A climbing robot's back bends round a soft core. This part steadies the core and the three rods beside it. Datum: the part's middle on the body's centreline; heights are from the wall.

- Core: 10 mm wide, with a round top at 28 mm. Two grooves, 2.46 mm wide and 0.8 mm deep, run over it at 5.55 mm before and behind the datum, starting at 11.5 mm. The part sits in them.
- Top rod: 2.4 mm thick, centred 31 mm high. Keep it from moving sideways.
- Side rods: 2.4 mm thick, 17.5 mm to each side, centred 15.9 mm high. They slide lengthwise and mustn't sag.
- A side rod may press toward the wall with 1 N.
- The next part of this kind is 19.5 mm away; they mustn't touch when the back bends 7° in all.
- It should look like ribs, 60 to 70 mm across.
- Dry indoor use; 15 a year.

Two grooves call for two arches. Each is 2.4 mm thick along the body and 12.4 mm wide, and drops over the core from above. A looped rib on each side ties the arches together, so neither can tip in its groove.

Arches and flat ribs lie in different planes, and 15 a year pay for no mould, so I print it in resin with the supports under the ribs.

The ribs' top is at 14.5 mm, 0.2 mm below the side rods: close enough to stop sag, yet the rods slide. Even if one 2.4 × 3 mm bar takes the whole 1 N, it sees 1 × 11.3 / 3.6 = 3 MPa.

On top, each arch has a shallow open saddle of 1.3 mm radius, which keeps the top rod in the middle.

The part is 13.5 mm long at the arches, which leaves 6 mm to its neighbour. The ribs span 63 mm, within the range asked.

CAD program (OpenSCAD, mm):

```openscad
// Vertebra.

$fn = 96;

SOFT_GLUE = 0.03;
CORE_W = 10;
CORE_TOP = 28;
RIB_SPAN = 63;
RIB_ROOT = 13.5;
RIB_TIP = 10.5;
RIB_BAR = 2.4;
RIB_Z = 11.5;
RIB_T = 3;
ARCH_OUT = 1.2;
ARCH_IN = 0.8;
STRAND_D = 2.4;
TOP_STRAND_Z = 31;

half = CORE_W / 2 + ARCH_OUT;
eps = 0.01;

// An upright section with a half round top, for a plane across x.
module round_top(width, bottom, top) {
    translate([-width / 2, bottom])
        square([width, top - width / 2 - bottom]);
    translate([0, top - width / 2])
        circle(d = width);
}

// The outline of the two ribs, widest at the root and rounded at the tips.
module loop(inset) {
    r = 3.4 - inset;
    tip = [RIB_TIP / 2 - inset, RIB_SPAN / 2 - inset];
    root = RIB_ROOT / 2 - inset;
    lean = atan((root - tip.x) / (tip.y - half));
    hull() {
        square([2 * root, 2 * half], center = true);
        for (x = [-1, 1], y = [-1, 1])
            translate([x * (tip.x - r * tan((90 - lean) / 2)), y * (tip.y - r)])
                circle(r);
    }
}

module ribs() {
    translate([0, 0, RIB_Z])
        linear_extrude(RIB_T)
            difference() {
                loop(0);
                loop(RIB_BAR);
                square([RIB_ROOT + 1, 2 * half - 1], center = true);
            }
}

module arch() {
    rotate([90, 0, 90])
        linear_extrude(RIB_BAR, center = true)
            difference() {
                union() {
                    round_top(2 * half, RIB_Z, CORE_TOP + ARCH_OUT);
                    round_top(4.4, CORE_TOP, TOP_STRAND_Z);
                }
                round_top(CORE_W - 2 * ARCH_IN + 2 * SOFT_GLUE, RIB_Z - eps, CORE_TOP - ARCH_IN + SOFT_GLUE);
                translate([0, TOP_STRAND_Z])
                    circle(STRAND_D / 2 + 0.1);
            }
}

// Two looped ribs, joined by two arches that straddle the core.
module vertebra() {
    union() {
        ribs();
        for (side = [-1, 1])
            translate([side * (RIB_ROOT - RIB_BAR) / 2, 0, 0])
                arch();
    }
}

vertebra();
```
